- One half of a two-part joint that ties a cross brace to a drone's landing leg. The halves close on the tubes from opposite sides, after legs and brace are in place.
- Datum: where the tubes' axes cross. Both axes lie in the plane between the halves.
- Leg: 25 mm aluminium tube, running on past the joint in both directions.
- Brace: 18 mm aluminium tube, at 78° to the leg's upper part; it ends 21 mm short of the datum.
- M4 bolts pass square through both halves: one at the datum through the leg, one 48 mm along the brace.
- A hard landing puts about 250 N along the brace.
- Mud, spray, fertiliser.
- 8,000 of this half a year.

A half shell has no undercut, so the mould opens straight and needs no slides, even with the branch at 78°. PA6-GF30 with 4 mm walls resists fertiliser and grips without scoring the anodised tubes.

It holds 58 mm of the leg and reaches 67 mm along the brace, well past the second bolt. Its seats have the tubes' own diameters. The parting face lies 0.5 mm back from the middle plane; with a matching half, 1 mm stays open, and tightening the bolts clamps the tubes and takes up tolerance. End faces lean 1° for release.

Round pads give the bolt heads or nuts a flat seat. The 250 N divide between two halves. If friction gave nothing, 125 N on a 4 mm bolt through the 5.5 mm of wall at the brace would make 125 / 22 = 5.7 MPa, which is light for this nylon.

CAD program (OpenSCAD, mm):

```openscad
// Left brace shell.

$fn = 96;

DRAFT = 1;
CLEAR = 4.5;  // clearance hole for a size 4 screw
BAND_GAP = 0.5;
SPLAY = 12;
LEG_D = 25;
BRACE_D = 18;
TEE_WALL = 4;
BRACE_BOLT = 48;
BRACE_TEE = [29, 67];
LEG_PAD = 17;
THIN_PAD = 14.5;
eps = 0.01;

// Each seat: turn about y from straight up, tube diameter, distance to the mouth
BRACE_TEE_SEATS = [
    [0, LEG_D, BRACE_TEE[0]],
    [180, LEG_D, BRACE_TEE[0]],
    [SPLAY - 90, BRACE_D, BRACE_TEE[1]]
];
// Each bolt: distance out along the brace, height of its pad's face
BRACE_TEE_BOLTS = [[0, LEG_PAD], [BRACE_BOLT, THIN_PAD]];

// Places a bolt's axis on the brace, with z running inwards from the pad's side
module at_bolt(out, start) {
    rotate([0, SPLAY, 0])
        translate([-out, -start, 0])
            rotate([-90, 0, 0])
                children();
}

module bolt_pads(bolts) {
    for (b = bolts)
        at_bolt(b[0], b[1])
            cylinder(h = 3.5, r1 = 5, r2 = 5 + 3.5 * tan(8));
}

// Trims a mouth so that its end face leans in by the draft
module mouth_trim(depth) {
    reach = 25;
    rotate([90, 0, 90])
        linear_extrude(height = 2 * reach, center = true)
            polygon([
                [-reach, depth - reach * tan(DRAFT)],
                [0, depth],
                [0, depth + 2],
                [-reach, depth + 2]
            ]);
}

difference() {
    union() {
        for (s = BRACE_TEE_SEATS)
            rotate([0, s[0], 0])
                cylinder(h = s[2], d = s[1] + 2 * TEE_WALL);
        bolt_pads(BRACE_TEE_BOLTS);
    }

    for (s = BRACE_TEE_SEATS)
        rotate([0, s[0], 0]) {
            translate([0, 0, -eps])
                cylinder(h = s[2] + 1, d = s[1]);
            mouth_trim(s[2]);
        }

    for (b = BRACE_TEE_BOLTS)
        at_bolt(b[0], b[1] + 1)
            cylinder(h = b[1] + 1, d = CLEAR);

    // The other half, and the gap between the two
    translate([-100, -BAND_GAP, -50])
        cube([150, 50, 100]);
}
```
